This fork holds a drone's camera, about 20 g, by both ends of its pitch axis and is itself turned by a roll motor behind it. From the crossing of the two axes, with x left and y aft, the camera is 30 mm wide and 19.4 mm high and pitches from 42 degrees up to 125 down. Its pitch motor has a mounting face at x 15.3 and two M1.6 threads 9 mm apart; a 3 mm pivot pin enters the other end, with a 1.5 mm stop pin beside it at y 5.0, z 4.4. The roll motor, 14 mm in diameter with the same threads, mounts at y 22.3. Leads must run from one hollow motor shaft to the other, protected. When the fork rolls 35 degrees, it must clear a 15 mm wide bracket 18.6 mm above the axis. Annual need: 30,000.

Both ends of the camera are held, so its weight doesn't tip the pitch motor's small bearings. The loads are a few millinewton-metres, and PC-ABS is stiff enough. I mould the fork in one piece, because separate arms would have to be lined up.

The arms stand 0.4 mm clear of the camera and end at x ±21. The height equals the camera's, 19.4 mm. At 35° of roll the top then rises to about 17 mm under the bracket's edge, which leaves some 1.5 mm.

Each arm is a shallow pocket with a floor of 1.2 to 1.3 mm, 1.4 mm at the pitch motor's pad, open outward under a flush lid. In the left one the leads turn from the pitch motor's shaft to a slot, and follow the bridge to the roll motor's hollow shaft. In the right one, two hubs give the pins a longer hold.

The walls are drafted, so the pitch motor gets its own flat pad. A rim 0.35 mm deep centres the roll motor.

Left solid, the two corners where the arms meet the bridge would be about 5 mm thick beside walls of 1.4 mm, and would sink and cool slowly. So I core each from above and below, which leaves walls of about 1.4 mm and a 1.4 mm web at mid-height. The thickest spot left is about 2.7 mm, between the core's tip and the bridge; a radius of only 1.5 mm inside the corner keeps it that small.

The model, in CadQuery:

```python
"""Roll yoke."""

import math
import cadquery as cq

LID = 1.0
DRAFT = 1.0
LEAST_DRAFT = 0.6
COVE = 0.6
BEARING = (3, 7, 3)
CAMERA_R = 9.7
CAMERA_HALF = 15
ROLL_HALF, ROLL_GAP, ROLL_BACK, ROLL_SEAT = 21, 0.3, 22.3, 0.35
BRACKET = 1.4
GIMBAL_MOTOR_D = 14
GIMBAL_BORE = 3.8
GIMBAL_SCREWS = 4.5
PITCH_RANGE = (-125, 42)
STOP_PIN = (1.5, 6)
STOP_R = STOP_PIN[0] / 2 / math.cos(math.radians((PITCH_RANGE[1] - PITCH_RANGE[0]) / 2))


def polar(r, degrees):
    return r * math.cos(math.radians(degrees)), r * math.sin(math.radians(degrees))


def taper(w0, w1, draft):
    return abs(w1 - w0) * math.tan(math.radians(draft))


def rounded_plan(half, front, back, r):
    """A rectangle seen from above, with its rear corners rounded."""
    return (
        cq.Sketch()
        .push([(0, (front + back) / 2)])
        .rect(2 * half, back - front)
        .reset()
        .vertices(">Y")
        .fillet(r)
    )


def motor_holes(plane, depth):
    """Clearance for a gimbal motor's two M1.6 screws and for the lead through its shaft."""
    return (
        plane.circle((GIMBAL_BORE + 0.6) / 2)
        .pushPoints([(-GIMBAL_SCREWS, 0), (GIMBAL_SCREWS, 0)])
        .circle(0.9)
        .extrude(depth)
    )


def housing_side(x, back=ROLL_BACK - 5.5, by=0.0):
    """A side housing of the roll yoke, as seen along the pitch axis, about that axis."""
    front, back, half = by - CAMERA_R, back - by, CAMERA_R - by
    r, s = CAMERA_R - 0.05 - by, 2 - by
    m = 1 - math.sqrt(0.5)
    return (
        cq.Workplane("YZ", origin=(x, 0, 0))
        .moveTo(front, r - half)
        .threePointArc((front + m * r, m * r - half), (front + r, -half))
        .lineTo(back - s, -half)
        .threePointArc((back - m * s, m * s - half), (back, s - half))
        .lineTo(back, half - s)
        .threePointArc((back - m * s, half - m * s), (back - s, half))
        .lineTo(front + r, half)
        .threePointArc((front + m * r, half - m * r), (front, half - r))
        .close()
    )


def stop_pin_place():
    """Its y and z from the pitch axis."""
    return polar(STOP_R, -sum(PITCH_RANGE) / 2)


def make_roll_yoke():
    """About the crossing of the roll and pitch axes."""
    inner, floor, bridge = CAMERA_HALF + ROLL_GAP, CAMERA_HALF + ROLL_GAP + 1.4, ROLL_BACK - BRACKET

    plan = (
        cq.Workplane("XY")
        .placeSketch(rounded_plan(ROLL_HALF, -12, ROLL_BACK + ROLL_SEAT, 6.5))
        .extrude(11, taper=LEAST_DRAFT)
        .mirror("XY", union=True)
    )
    # The opening is narrowest at mid-height
    wider = taper(0, 11, LEAST_DRAFT)
    opening = (
        cq.Workplane("XY", origin=(0, 0, -11))
        .placeSketch(rounded_plan(inner + 0.1 + wider, -13 - wider, bridge + wider, 1.5 + wider))
        .extrude(11, taper=LEAST_DRAFT)
        .mirror("XY", union=True)
    )
    yoke = housing_side(-ROLL_HALF - 1, ROLL_BACK + 1).extrude(2 * ROLL_HALF + 2).intersect(plan).cut(opening)

    # The rear corners are cored from above and below, down to a web at mid-height
    core = (
        cq.Sketch()
        .polygon([
            (inner + 1.5, ROLL_BACK - 5.5),
            (ROLL_HALF - 1.6, ROLL_BACK - 5.5),
            (ROLL_HALF - 2.1, ROLL_BACK - 3.2),
            (inner + 1.5, ROLL_BACK - 1.6),
            (inner + 1.5, ROLL_BACK - 5.5),
        ])
        .vertices(">>Y[1]").fillet(3).reset()
        .vertices(">Y").fillet(0.5).reset()
        .vertices("<Y").fillet(COVE).reset()
    )
    cores = (
        cq.Workplane("XY", origin=(0, 0, -11))
        .placeSketch(core)
        .extrude(11 - 0.7, taper=LEAST_DRAFT)
        .mirror("XY", union=True)
    )
    yoke = yoke.cut(cores).cut(cores.mirror("YZ"))

    # The motors' flat seats, pockets under the lids, the pins' hubs and the leads' way
    pitch_seat = (
        cq.Workplane("XY")
        .box(0.5, GIMBAL_MOTOR_D, 5.6)
        .edges("|X")
        .fillet(1)
        .translate((inner + 0.25, 0, 0))
    )
    roll_seat = cq.Workplane("XZ", origin=(0, ROLL_BACK, 0)).circle((GIMBAL_MOTOR_D + 0.1) / 2).extrude(-1.0)
    yoke = yoke.union(pitch_seat).cut(roll_seat)

    rim = housing_side(ROLL_HALF + 0.1, by=1.4).val()
    base = housing_side(floor, by=1.4 + taper(ROLL_HALF + 0.1, floor, LEAST_DRAFT)).val()
    pocket = cq.Workplane(obj=cq.Solid.makeLoft([rim, base], True)).edges("<X").fillet(COVE)
    lid = housing_side(ROLL_HALF - LID, by=LID - 0.05).extrude(LID + 1)
    for tool in (pocket, lid):
        yoke = yoke.cut(tool).cut(tool.mirror("YZ"))

    hub_start, hub_end = -floor + 0.1, -ROLL_HALF + 1.1
    for y, z, d in ((0, 0, 6), (*stop_pin_place(), 3.8)):
        hub = cq.Solid.makeCone(
            d / 2,
            d / 2 - taper(hub_start, hub_end, DRAFT),
            hub_start - hub_end,
            cq.Vector(hub_start, y, z),
            cq.Vector(-1, 0, 0),
        )
        yoke = yoke.union(cq.Workplane(obj=hub))

    pitch_holes = motor_holes(cq.Workplane("YZ", origin=(CAMERA_HALF - 0.7, 0, 0)), 3.4)
    lead_way = (
        cq.Workplane("XY")
        .box(3.4, 4.5, 4.4)
        .edges("|X")
        .fillet(1.2)
        .translate((CAMERA_HALF + 1, ROLL_BACK - 9.5, 0))
    )
    pin_holes = (
        cq.Workplane("YZ", origin=(-ROLL_HALF, 0, 0))
        .circle((BEARING[0] + 0.05) / 2)
        .pushPoints([stop_pin_place()])
        .circle((STOP_PIN[0] + 0.05) / 2)
        .extrude(ROLL_HALF + 0.7 - CAMERA_HALF)
    )
    roll_holes = motor_holes(cq.Workplane("XZ", origin=(0, bridge - 1, 0)), -(ROLL_BACK + 1 - (bridge - 1)))
    return yoke.cut(pitch_holes).cut(lead_way).cut(pin_holes).cut(roll_holes)


result = make_roll_yoke()
```
